Lower plate of the fork that carries a folding lifting arm's outer half.
- Datum: the elbow's axis, and the plate's upper face; x runs along the arm.
- A sliding steel sleeve, 59.96 mm across, stands in it on the axis and enters from below.
- A hub 116 mm across turns 1.5 mm above it.
- Two upright side plates are welded on top, outer faces 120 mm apart, from x = 170 to 365 mm. A sloping plate closes the fork from x = 365.
- A brake block sits on top, held by four M6 screws that reach 8.5 mm into the plate, at x = 80 and 116, 21 mm either side of the middle.
- The sleeve pushes along x with 16 kN at the rated load and 42 kN with a snagged hook.
- Painted, indoors; 200 a year.

The force lies in the plane of the plate, so a flat piece of S355 cut by laser does the work. I make it 16 mm thick. The sleeve then bears on it with 42 kN / (60 × 16) = 44 MPa. The load on the arm's end makes it push toward +x, so the plate isn't pulled beside the bore but pressed between the bore and the side plates, with 42 kN / (120 × 16) = 22 MPa.

Width is 120 mm, flush with the side plates, which also covers the turning hub. Behind the axis it runs 70 mm, leaving 40 mm beyond the bore, with 12 mm corners. In front it stops at 365 mm, where the sloping plate takes over.

Welding would pull a finished bore out of place. It is cut 3 mm small and milled to 60 afterwards, with a 1 mm chamfer below to lead the sleeve in. The M6 threads are blind, 10 mm deep, so the underside stays closed.

The model, in FreeCAD:

```python
"""Fork bottom, drawn upside down: z = 0 is the plate's upper face, and z runs down to its underside."""

import FreeCAD as App
import Part
from FreeCAD import Vector

PITCH = {2: 0.4, 3: 0.5, 4: 0.7, 5: 0.8, 6: 1, 8: 1.25, 10: 1.5, 12: 1.75, 16: 2, 20: 2.5}
ARM_W = 100
ELBOW_SEAL = (60, 90, 8)
FORK_T = 16
FORK_TAIL = -70
FORK_CHIN = 365
FORK_SIDE_T = 10
FORK_W = ARM_W + 2 * FORK_SIDE_T
BRAKE_BLOCK_X = 98
BRAKE_BLOCK_SCREWS = (36, 42)


def corners_of(along, across=None, middle=(0, 0)):
    """The four corners of a rectangular or square hole pattern."""
    return [(middle[0] + x * along / 2, middle[1] + y * (across or along) / 2) for x, y in ((1, 1), (-1, 1), (-1, -1), (1, -1))]


def section(*corners):
    """The half section of a turned piece through (diameter, z)."""
    points = [Vector(d / 2, 0, z) for d, z in corners]
    return Part.Face(Part.makePolygon(points + points[:1]))


def tapped_depth(size, thread):
    """A blind tapped hole is drilled three pitches past its thread."""
    return thread + 3 * PITCH[size]


def tapped(size, thread, *places):
    """Blind tapped holes: the thread at its major diameter, the tap drill and its point below."""
    core, depth = size - PITCH[size], tapped_depth(size, thread)
    profile = section((0, 0), (size, 0), (size, -thread), (core, -thread), (core, -depth), (0, -depth - 0.3 * core))
    one = profile.revolve(Vector(0, 0, 0), Vector(0, 0, 1), 360)
    return [one.transformed(place.toMatrix()) for place in places]


def fork_plate(front, bore):
    plate = Part.makeBox(front - FORK_TAIL, FORK_W, FORK_T, Vector(FORK_TAIL, -FORK_W / 2, 0))
    tail_corners = [e for e in plate.Edges
                    if abs(e.CenterOfMass.x - FORK_TAIL) < 0.01 and e.BoundBox.ZLength > FORK_T - 0.01]
    plate = plate.makeFillet(12, tail_corners)
    return plate.cut(Part.makeCylinder(bore / 2, FORK_T))


BRAKE_BLOCK_HOLES = corners_of(*BRAKE_BLOCK_SCREWS, (BRAKE_BLOCK_X, 0))
BRAKE_BLOCK_TAPS = [App.Placement(Vector(x, y, 0), App.Rotation(Vector(1, 0, 0), 180)) for x, y in BRAKE_BLOCK_HOLES]

plate = fork_plate(FORK_CHIN, ELBOW_SEAL[0])
bore_edge = [e for e in plate.Edges
             if isinstance(e.Curve, Part.Circle)
             and abs(e.Curve.Radius - ELBOW_SEAL[0] / 2) < 0.01
             and abs(e.CenterOfMass.z - FORK_T) < 0.01]
plate = plate.makeChamfer(1, bore_edge)
plate = plate.cut(tapped(6, 10, *BRAKE_BLOCK_TAPS))

result = plate
Part.show(result)
```
